This cap closes the front of a router spindle: it holds the bearings' outer rings and keeps chips out without touching the shaft. The datum is the front face of the bearing pair, z forward.

- Outer rings: 47 mm outside diameter. The pair may be up to 0.25 mm narrow. The bearings have non-contact seals of their own.
- Housing: stainless 303, female M50 × 1.5 from z = 3 to 11; its end face is at z = 11, 60 mm in diameter.
- Inside turns a lock nut, 38 mm in diameter, up to z = 7 (nominally).
- The cap is fitted over a 25 mm shaft thread. The shaft beside the cap is 23 mm.
- Spanner flats on the shaft, from z = 20 to 30, must stay free.
- 18,000 rpm, wood and acrylic dust.
- It must come off for a bearing change.
- Quantity: 200 a year.

Everything that matters here is concentric, so thread, clamping rim and labyrinth are turned in one chucking, from stainless 303, which needs no coating on the thread. The housing is of the same steel, though, and two dry threads of it can seize. So the cap is screwed in wet with low-strength thread locker, which eases the thread on its way in and then keeps it from working loose.

The clamping rim is 46.8 mm outside and 39 mm inside, which leaves 0.5 mm round the lock nut. The outer flange sits at z = 11.6, 0.6 mm off the housing, so even the narrowest bearing pair is clamped before the flange touches.

The front bore is 25.5 mm, which just passes the 25 mm thread. A 28.5 mm groove lies between two such lands. Beside the 23 mm shaft they leave 1.25 mm a side, which keeps out coarse chips but not dust. The labyrinth proper is the 0.5 mm gap round the spinning lock nut behind them. Fine dust that passes even that is left to the bearings' own seals, so open bearings must not be fitted here. The cap ends at z = 19, 1 mm short of the spanner flats.

Two 3 mm holes on a 38 mm circle take a pin spanner. They lie on the sloping front, so each starts in a 4.5 mm spot face; otherwise the drill would wander.

The part in CadQuery (millimetres):

```python
"""Nose cap. Clamps the outer rings, and closes round the lock nut as a labyrinth."""

from math import radians, tan
import cadquery as cq

B7005 = (25, 47, 12)
BODY_L = 157
BODY_Z = 52
BODY_TOP = BODY_Z + BODY_L
SPINDLE_NOSE_L = 48
FRONT_BEARING_Z = 222
NOSE_THREAD_D = 50
LOCK_NUT_D = 38
LOCK_NUT_L = 7
NOSE_CAP_GAP = 0.6  # under the cap's rim, so that the cap also clamps the narrowest pair of bearings


def turned(corners):
    """The solid of revolution about Z of a half section, given as (diameter, z)."""
    return cq.Workplane("XZ").polyline([(d / 2, z) for d, z in corners]).close().revolve(360, (0, 0), (0, 1))


def drill(d, depth, counterbore):
    """The cutter of a counterbored hole down from the origin; it ends in the drill's 118 degree point."""
    bore_d, bore_depth = counterbore
    return turned([(0, 2), (bore_d, 2), (bore_d, -bore_depth), (d, -bore_depth), (d, -depth), (0, -depth - d / 2 / tan(radians(59)))])


BEARING_SEAT = FRONT_BEARING_Z - BODY_TOP
BEARINGS_END = BEARING_SEAT + 2 * B7005[2]
NOSE_CAP_RIM = SPINDLE_NOSE_L - BEARINGS_END + NOSE_CAP_GAP
NOSE_CAP_SECTION = [
    (LOCK_NUT_D + 1, 0.3), (LOCK_NUT_D + 1.6, 0),  # 0.3 chamfer
    (B7005[1] - 0.8, 0), (B7005[1] - 0.2, 0.3),  # 0.3 chamfer
    (B7005[1] - 0.2, 2),
    (NOSE_THREAD_D - 2, 2), (NOSE_THREAD_D, 3),  # 1 mm chamfer
    (NOSE_THREAD_D, 8.5), (NOSE_THREAD_D - 2.4, 8.5), (NOSE_THREAD_D - 2.4, NOSE_CAP_RIM),
    (57, NOSE_CAP_RIM), (57, NOSE_CAP_RIM + 1), (38, 17), (33, 19),
    (26.1, 19), (25.5, 18.7),  # 0.3 chamfer
    (25.5, 16), (28.5, 16), (28.5, 14), (25.5, 14),
    (25.5, LOCK_NUT_L + 1.5), (LOCK_NUT_D + 1, LOCK_NUT_L + 1.5),
]

cap = turned(NOSE_CAP_SECTION)
for y in (-19, 19):  # for a pin spanner, spot-faced so that the drill starts square
    cap = cap.cut(drill(3, 7, counterbore=(4.5, 3.4)).translate((0, y, 19)))

result = cap
```
